Four of these in a row roof over a robot track 5,160 long, keeping chips and dropped parts off the drive. 240 are needed a year.

- They lie on cross bars whose tops are 425 above the floor, every 645: one under each joint, one under each middle. At the row's two ends, angles on the end plates carry them at the same height.
- Screws: M5, 175 either side of the centre line, 17.5 from each joint or end plate.
- Each long side carries a strip brush that closes the slot below. The brush's back stands upright, 334 from the centre line, with M3 screws at a height of 405, 200 and 600 either side of the middle.
- A drive arm passes through that slot; its highest point is at 386.
- The carriage passes above, at 442. Brushes under it sweep the covers' tops; notches in their bristles, 14 wide and 3.5 high, let the screw heads pass.
- People lean on it with 500 N.

The brushes need an upright face at 334 and the bars a flat one at 425. A shallow folded tray gives both. It is 3 mm S235, laser-cut with four bends.

Each side turns down over a 12 mm bevel into a flange that ends at 398, 12 above the drive arm's highest point. The flanges stiffen the long edges, where a leaning hand has no bar beneath it. The top lies at 428, so 14 mm remain under the carriage for its brushes. The M5 screws have button heads, 2.75 high, which pass through the 3.5 mm notches.

Three millimetres also hold the M3 threads for the brushes, so no nuts sit inside. The laser cuts their 2.5 mm core holes in line along the flange, and they are tapped after bending, so that the bend can't distort the threads.

The length is 1,289, which leaves a 1 mm gap at each joint. The four fixing holes are 6.6 for M5 screws, so covers can be shifted to line up. Powder coating finishes them.

CAD program (build123d, mm):

```python
"""Top cover."""

from build123d import *

CLEAR = {3: 3.6, 4: 4.5, 5: 5.5, 6: 6.6, 8: 9, 10: 11, 12: 13.5, 16: 17.5}
BEND_R = {2: 2.5, 3: 3.5, 4: 5}  # inside radius for each sheet thickness
BED_L = 5160
SHEET_COUNT = 4  # covers in the row, in lengths that the press brake takes
SHEET_PITCH = BED_L / SHEET_COUNT
SHEET_L, SHEET_EDGE = SHEET_PITCH - 1, 17.5
SHEET_ENDS = (SHEET_EDGE - SHEET_PITCH / 2, SHEET_PITCH / 2 - SHEET_EDGE)
COVER_T, COVER_TOP, COVER_OUT, COVER_LOW, COVER_BEVEL, COVER_SCREW_X = 3, 428, 334, 398, 12, 175
COVER_HALF = [(COVER_OUT - 1.5 - COVER_BEVEL, COVER_TOP - 1.5), (COVER_OUT - 1.5, COVER_TOP - 1.5 - COVER_BEVEL), (COVER_OUT - 1.5, COVER_LOW)]
BRUSH_Z = 405
BRUSH_SCREWS = (-600, -200, 200, 600)


def facing(point, way):
    """A place whose z points that way: the mouth of a hole, or the seat of a screw's head."""
    return Plane(origin=point, z_dir=way).location


def folded(points, t):
    """The section of a sheet of thickness t, folded along this centre line."""
    normals = [Vector(a[1] - b[1], b[0] - a[0]).normalized() for a, b in zip(points, points[1:])]
    corners = [(Vector(p), (m + n) * t / 2 / (1 + m.dot(n)), m.cross(n).Z) for p, m, n in zip(points, [normals[0], *normals], [*normals, normals[-1]])]
    with BuildSketch(mode=Mode.PRIVATE) as section:
        Polygon(*[p + mitre for p, mitre, _ in corners], *[p - mitre for p, mitre, _ in reversed(corners)], align=None)
        for p, mitre, turn in corners[1:-1]:
            for side in (1, -1):
                fillet(section.vertices().sort_by_distance(p + mitre * side)[0], BEND_R[t] + (0 if side * turn > 0 else t))
    return section.face()


with BuildPart() as cover:
    with BuildSketch(Plane.XZ):
        add(folded([*[(-x, z) for x, z in reversed(COVER_HALF)], *COVER_HALF], COVER_T))
    extrude(amount=SHEET_L / 2, both=True)
    with Locations(*[(x, y, COVER_TOP) for x in (-COVER_SCREW_X, COVER_SCREW_X) for y in SHEET_ENDS]):
        Hole(CLEAR[6] / 2, COVER_T)
    with Locations(*[facing((s * COVER_OUT, y, BRUSH_Z), (s, 0, 0)) for s in (-1, 1) for y in BRUSH_SCREWS]):
        Hole(3 / 2, COVER_T)

result = cover.part
```
